We need the soft grip of a carrying handle, for a mains unit of up to 10 kg held in one hand about 80 wide.

It encloses a spring-steel strip, 14 x 0.6, that takes all the pull. The strip's centreline starts flat, 1.5 above the cover. It rises through a radius of 22 to flanks at 35° and a top radius of 70, 17.8 higher in the middle. The arch spans 108.8.

Measured from the middle, a cap covers each end of the strip from 51 outward. Inside it is 5.2 high and 23 wide. When the handle is lifted, the strip bows and each end slides 5 inward; no bare steel may then show. Slots in the strip begin at 63.8 and must stay free.

The grip has to flex with the strip at every lift, indoors, at 0 to 40 °C. Yearly need: 10,000.

Carried bare, a 0.6 strip would press its edges into the fingers. I mould TPE round it: soft to hold, and elastic enough to follow the strip as it bows. Moulding it in place also saves a fitting step. TPE doesn't bond to bare steel by itself, so the strip needs a bonding primer along the strap's length before moulding; then nothing slips.

The section is 20 wide, so 3 mm of TPE covers each steel edge. Below the strip lies 1.2, which just fills the space down to the cover. The lower edges are rounded by 1.2. With 10 kg the flat between them presses the fingers at 98 / (17.6 x 80) = 0.07 MPa.

The top is dished, 3.2 thick in the middle and 4.6 at the edges, with eight fine grooves along it. At 4.6 its flat ends have 0.6 to spare in the 5.2 high caps. At the caps' mouths it already rises, and 0.3 is left; when lifted, it bears on their upper edges and slides along them.

Its ends lie 61 from the middle. Lifted, they move to 56, still 5 inside the caps, and at 61 they leave the strip's slots free.

CAD program (CadQuery, mm):

```python
"""Handle strap. z = 0 is the centreline of the strip's flat ends, 1.5 above the cover; y = 0 is the handle's middle."""

import math
import cadquery as cq

CAP_GAP = 102  # between the caps' mouths
STRAP_W, STRAP_EDGE_T, STRAP_MIDDLE_T, STRAP_EDGE_R = 20, 4.6, 3.2, 1.2
STRAP_SPAN = CAP_GAP + 20  # its ends stay under the caps when it is lifted
STRAP_LIP_ANGLE = 120  # round each raised edge, into the dished top
STRAP_GROOVES, STRAP_GROOVE_PITCH, STRAP_GROOVE_R, STRAP_GROOVE_DEPTH = 8, 1.1, 0.4, 0.2
ARCH_R, ARCH_ROOT_R, ARCH_ANGLE, ARCH_FLANK = 70, 22, 35, 2
ARCH_SPAN = 2 * ((ARCH_R + ARCH_ROOT_R) * math.sin(math.radians(ARCH_ANGLE)) + ARCH_FLANK * math.cos(math.radians(ARCH_ANGLE)))
STRIP_W = 14
STRIP_T = 0.6
STRIP_LEVEL = 1.5  # its middle over the strap's underside


def arch_path(span):
    """The middle of the handle strip: three arcs, and flat ends out to the span."""
    run, rise = math.sin(math.radians(ARCH_ANGLE)), 1 - math.cos(math.radians(ARCH_ANGLE))
    knee_y, knee_z = ARCH_SPAN / 2 - ARCH_ROOT_R * run, ARCH_ROOT_R * rise
    bow_y, bow_z = ARCH_R * run, knee_z + ARCH_FLANK * run
    return (
        cq.Workplane("YZ")
        .moveTo(-span / 2, 0)
        .lineTo(-ARCH_SPAN / 2, 0)
        .tangentArcPoint((-knee_y, knee_z), relative=False)
        .lineTo(-bow_y, bow_z)
        .threePointArc((0, bow_z + ARCH_R * rise), (bow_y, bow_z))
        .lineTo(knee_y, knee_z)
        .tangentArcPoint((ARCH_SPAN / 2, 0), relative=False)
        .lineTo(span / 2, 0)
    )


path = arch_path(STRAP_SPAN)
r, edge, grooved = STRAP_EDGE_R, STRAP_W / 2, STRAP_GROOVES * STRAP_GROOVE_PITCH / 2
low, middle, high = -STRIP_LEVEL, STRAP_MIDDLE_T - STRIP_LEVEL, STRAP_EDGE_T - STRIP_LEVEL

# the lip round the raised edge: its midpoint and its end
lip = math.radians(STRAP_LIP_ANGLE)
lip_mid_x, lip_mid_z = edge - r + r * math.cos(lip / 2), high - r + r * math.sin(lip / 2)
lip_x, lip_z = edge - r + r * math.cos(lip), high - r + r * math.sin(lip)

# the midpoint of the dished arc, which leaves the lip tangentially
steep = lip - math.pi / 2
lean = math.atan2(lip_z - middle, lip_x - grooved)
reach = math.hypot(lip_x - grooved, lip_z - middle) / 2 / math.cos((steep - lean) / 2)
dish_x = lip_x - reach * math.cos((steep + lean) / 2)
dish_z = lip_z - reach * math.sin((steep + lean) / 2)

# right side and top
profile = (
    cq.Workplane("XZ", origin=(0, -STRAP_SPAN / 2, 0))
    .moveTo(edge, low + r)
    .lineTo(edge, high - r)
    .threePointArc((lip_mid_x, lip_mid_z), (lip_x, lip_z))
    .threePointArc((dish_x, dish_z), (grooved, middle))
)

# grooves, from right to left
groove_half = math.sqrt(STRAP_GROOVE_R**2 - (STRAP_GROOVE_R - STRAP_GROOVE_DEPTH) ** 2)
for i in range(STRAP_GROOVES):
    x = ((STRAP_GROOVES - 1) / 2 - i) * STRAP_GROOVE_PITCH
    profile = profile.lineTo(x + groove_half, middle).threePointArc(
        (x, middle - STRAP_GROOVE_DEPTH), (x - groove_half, middle)
    )

# left side and underside
profile = (
    profile.lineTo(-grooved, middle)
    .threePointArc((-dish_x, dish_z), (-lip_x, lip_z))
    .threePointArc((-lip_mid_x, lip_mid_z), (-edge, high - r))
    .lineTo(-edge, low + r)
    .tangentArcPoint((r - edge, low), relative=False)
    .lineTo(edge - r, low)
    .tangentArcPoint((edge, low + r), relative=False)
    .wire()
)

# the strip's slot runs through the strap
result = profile.moveTo(0, 0).rect(STRIP_W, STRIP_T).sweep(path)
```
